Design the front guide for the push rod of a thumb actuator in a robot hand. The rod is bronze with a nickel coat, 4.96 mm across, and slides 10 mm at up to 15 mm/s. Friction in the actuator's end pins loads it sideways with an estimated 20 N. Taking the aluminium case's front face as datum, there is a 7.0 mm seat, 2.1 mm deep, and in front of that face a 2 mm cover plate with a 6.3 mm hole. The way of the rod's nut, 5.4 mm wide, runs into the seat from behind: it leaves a floor on two opposite sides only, and opens about 100° of the seat's wall. The guide must not work its way out in either direction. It runs greased, in a dry room, and 2,000 are needed a year.

The rod slides slowly under a small side load, which suits a plain greased bush. Phosphor bronze stands up to the rod's nickel coat and is turned and reamed in one chucking, so bore and outside are concentric.

The bore is 5 mm, 0.04 mm over the rod. Its full length of 4.1 mm uses the case's seat and the plate's thickness; 20 N on 5 × 4.1 mm is only about 1 MPa.

The body is 7.03 mm across for a light press in the seat, with a 0.6 mm taper to start it straight. In front it steps down to a 6.2 mm neck that passes through the cover plate. The step lies flush with the case's face, so the plate traps the bush even if the press fit loosens, and the seat's floor stops it behind, where the bush's 6.4 mm rear end overlaps it by 0.5 mm on each side of the nut's way.

CAD program (CadQuery, mm):

```python
"""Guide bush. z = 0 is its rear end, on the seat's floor, 2.1 mm behind the case's front face; Z points forward, out of the case."""

import cadquery as cq

STROKE = 10
ROD_BORE = 5
NUT_LENGTH = 4.4
NUT_GAP = 0.2
BEARING_W = 3.5
SPACER_T = 1.6
COLLAR_T = 0.8
SHIM_T = 0.3
COLLAR_Z = SPACER_T + BEARING_W
SHIM_Z = COLLAR_Z + COLLAR_T + BEARING_W
NUT_HOME = SHIM_Z + SHIM_T + NUT_GAP
SCREW_LENGTH = NUT_HOME + STROKE + NUT_LENGTH
CAP_T = 2
TWIN_START = 5.4
TWIN_END = 32
BUSH_Z = TWIN_START + SCREW_LENGTH + NUT_GAP
BUSH_D, BUSH_NECK, BUSH_L = 7, 6.2, TWIN_END + CAP_T - BUSH_Z


def spin(profile):
    """Revolves corners (r, z) about Z."""
    return cq.Workplane("XZ").polyline(profile).close().revolve(360, (0, 0, 0), (0, 1, 0))


BUSH_PROFILE = [(BUSH_D / 2 - 0.29, 0), (BUSH_D / 2 + 0.015, 0.6), (BUSH_D / 2 + 0.015, BUSH_L - CAP_T),
                (BUSH_NECK / 2, BUSH_L - CAP_T), (BUSH_NECK / 2, BUSH_L)]

result = spin([(ROD_BORE / 2, 0), *BUSH_PROFILE, (ROD_BORE / 2, BUSH_L)])
```
